This rocking arm joins a trolley's left drive wheel and rear castor, so both follow the floor. Datum: mid-width on the pivot axis, 31 mm above the floor; x towards the trolley's middle, y back, z up, in mm.

- Pivot: 8 mm shoulder screw along x, in a block 31.4 wide over its bushes, y -18 to 54, z -7 to 11. Its underside screws at y -11 and 33, and a deck pillar's screw at y 15, up a hole through the block, need a key from below.
- Motor: face at x 19, axis at y -58, z 4; boss 22, four M3 on a 28 circle.
- Tyre: 70 × 20, centred at x 3.
- Castor plate: 35 × 26, welded on the legs, underside z 11, centre y 82. Its 30 × 16 wheel trails by 10, with its axle at z -16: it sweeps radius 26 there, and less towards its top at z -1.
- A 6 mm cross pin at y 46 limits swing to 2.5°.
- Pan underside: z 11, open at x -11 to 23, y -97 to -19, and behind y 54 as far inward as x 21.
- Tyre load 100 N, knocks 250 N.
- 300 a year.

Wheel and castor need one stiff link that straddles the block, so I bend a channel from 3 mm S235. It is 38 mm wide outside, which leaves 0.3 mm on each side of the bushes.

Only the inner leg runs forward, to carry the motor. The web and outer leg stop at y -20, 3 mm short of the tyre. A 250 N knock bends the inner leg's neck to about 250 × 35 / 162 = 54 MPa, and the tyre's 14.5 mm offset adds about 75 MPa of shear by twist. A 6 mm round eases the corner where that leg leaves its bend.

Behind the web, both legs rise to z 1, over the castor's wheel, and end at z 11 under its plate. Over the block their top is at z 8, so they can swing below the pan. The cross pin gets 10 mm holes: 2 mm of play at 46 mm is 2.5°. Three 11 mm holes in the web let the key through. The pivot is reamed through both legs together, and zinc protects the steel, put on after the castor plate is welded.

The model, in FreeCAD:

```python
"""Left swing arm."""

import math
import FreeCAD as App
import Part
from FreeCAD import Vector

M3_CLEAR = 3.4
BEND_K = 0.38  # on the brake, at a radius of one thickness
BASE_Z = 42
WHEEL_D = 70
BOSS_D = 22
MOTOR_RING = 28
MOTOR_HOLES = [(MOTOR_RING / 2 * math.cos(math.radians(a)), MOTOR_RING / 2 * math.sin(math.radians(a))) for a in (45, 135, 225, 315)]
AXLE_Z = WHEEL_D / 2
ARM_L, CASTOR_AT = 58, 82  # drive wheel ahead of the pivot, castor behind it: the tyres carry 49% of the weight empty, 44% laden
PIVOT_Z = 31
ARM_W, ARM_T, ARM_NOSE, WEB_END, WEB_LOW = 38, 3, 20, 53, -16
LEG_TOP, SEAT_R, DRIVER_HOLE, TAIL_LOW, CASTOR_PLATE_L = 8, 19, 11, 1, 26
ROOT_R = 6  # rounds the blank's inside corner where the leg that carries the wheel leaves its bend
PIVOT_D = 8
BOSS_PLAY = 0.3
BLOCK_SCREWS = (-11, 33)
PILLAR_AT = 15
STOP_AT = 46
STOP_HOLE = 10
LEG_ROOT, AXLE_UP, BLOCK_TOP = WEB_LOW + 2 * ARM_T, AXLE_Z - PIVOT_Z, BASE_Z - PIVOT_Z
SIDES = (-1, 1)
DOWN = Vector(0, 0, -1)
BACK = Vector(0, 1, 0)
RIGHT = Vector(1, 0, 0)


def bend(centre, start, end, t):
    """Section of a right-angled bend about centre, from direction start to direction end."""
    middle = (start + end) * math.sqrt(0.5)
    outer = Part.Arc(centre + start * (2 * t), centre + middle * (2 * t), centre + end * (2 * t)).toShape()
    inner = Part.Arc(centre + end * t, centre + middle * t, centre + start * t).toShape()
    return Part.Face(Part.Wire([
        outer,
        Part.makeLine(centre + end * (2 * t), centre + end * t),
        inner,
        Part.makeLine(centre + start * t, centre + start * (2 * t)),
    ]))


def arm_web():
    width = ARM_W - 4 * ARM_T
    web = Part.makeBox(width, ARM_NOSE + WEB_END, ARM_T, Vector(-width / 2, -ARM_NOSE, WEB_LOW))
    for u in (*BLOCK_SCREWS, PILLAR_AT):
        # the screws of block and pillar go in through these
        web = web.cut(Part.makeCylinder(DRIVER_HOLE / 2, ARM_T + 2, Vector(0, u, WEB_LOW - 1)))
    return web


def arm_leg(inner):
    """A leg without its drilled holes, from x = 0 to its thickness: y runs backward from the pivot, z up. Its tail rises over the castor's wheel; the inner one goes on forward to the motor's seat."""
    low, high, nose, neck = AXLE_UP - SEAT_R, AXLE_UP + SEAT_R, -ARM_L - SEAT_R, SEAT_R / 2 - ARM_L
    plate, end, knee = CASTOR_AT - CASTOR_PLATE_L / 2, CASTOR_AT + CASTOR_PLATE_L / 2, WEB_END + 2 * ARM_T
    tail = [(knee, LEG_ROOT), (plate, TAIL_LOW), (end, TAIL_LOW), (end, BLOCK_TOP), (plate - ARM_T, BLOCK_TOP), (knee, LEG_TOP)]
    seat = [(neck, high), (nose, high), (nose, low), (neck, low), (-ARM_NOSE - ROOT_R, LEG_ROOT)]
    outline = tail + ([(-ARM_NOSE - ARM_T, LEG_TOP), *seat] if inner else [(-ARM_NOSE, LEG_TOP), (-ARM_NOSE, LEG_ROOT)])
    points = [Vector(0, y, z) for y, z in outline]
    leg = Part.Face(Part.makePolygon(points + points[:1])).extrude(RIGHT * ARM_T)
    corners = [e for e in leg.Edges if e.BoundBox.XLength > ARM_T / 2]
    if inner:
        leg = leg.makeFillet(15, [e for e in corners if e.CenterOfMass.y < neck + 1])
        return leg.cut(Part.makeCylinder((BOSS_D + BOSS_PLAY) / 2, ARM_T + 2, Vector(-1, -ARM_L, AXLE_UP), RIGHT))
    return leg.makeFillet(5, [e for e in corners if e.CenterOfMass.y < 0 < e.CenterOfMass.z])


def root_round(s):
    """The round at the root of the leg on side s. It is cut in the flat, so it wraps round the bend."""
    t, centre = ARM_T, Vector(s * (ARM_W / 2 - 2 * ARM_T), -ARM_NOSE - ROOT_R, LEG_ROOT)
    corner = bend(centre, DOWN, RIGHT * s, t).extrude(BACK * ROOT_R)
    sections = []
    for a in map(math.radians, range(0, 91, 10)):
        turn = ROOT_R * (1 - math.cos(a)) / (t + BEND_K * t)
        outward = Vector(s * math.cos(turn), 0, -math.sin(turn))
        edge = centre + BACK * (ROOT_R * math.sin(a))
        near, far = edge + outward * (0.5 * t), edge + outward * (2.5 * t)
        ahead = BACK * (-2 * ROOT_R)
        sections.append(Part.makePolygon([near + ahead, near, far, far + ahead, near + ahead]))
    corner = corner.cut(Part.makeLoft(sections, True, False, False, 8))
    return max(corner.Solids, key=lambda solid: solid.CenterOfMass.z)


def cross_hole(d, y, z):
    """Drill of diameter d across the whole arm."""
    return Part.makeCylinder(d / 2, ARM_W + 2, Vector(-ARM_W / 2 - 1, y, z), RIGHT)


side = -1

t = ARM_T
parts = []
for s in SIDES:
    centre = Vector(s * (ARM_W / 2 - 2 * t), -ARM_NOSE, LEG_ROOT)
    parts.append(bend(centre, DOWN, RIGHT * s, t).extrude(BACK * (ARM_NOSE + WEB_END)))
    parts.append(arm_leg(s != side).translated(Vector(s * (ARM_W - t) / 2 - t / 2, 0, 0)))
parts.append(root_round(-side))
arm = arm_web().multiFuse(parts).removeSplitter()

sink_r = PIVOT_D / 2 + 0.4
holes = [
    cross_hole(PIVOT_D, 0, 0),
    Part.makeCone(sink_r, 0, sink_r, Vector(-side * ARM_W / 2, 0, 0), RIGHT * side),
    cross_hole(STOP_HOLE, STOP_AT, 0),
]
holes += [cross_hole(M3_CLEAR, u - ARM_L, AXLE_UP + v) for u, v in MOTOR_HOLES]
for hole in holes:
    arm = arm.cut(hole)

result = arm
Part.show(result)
```
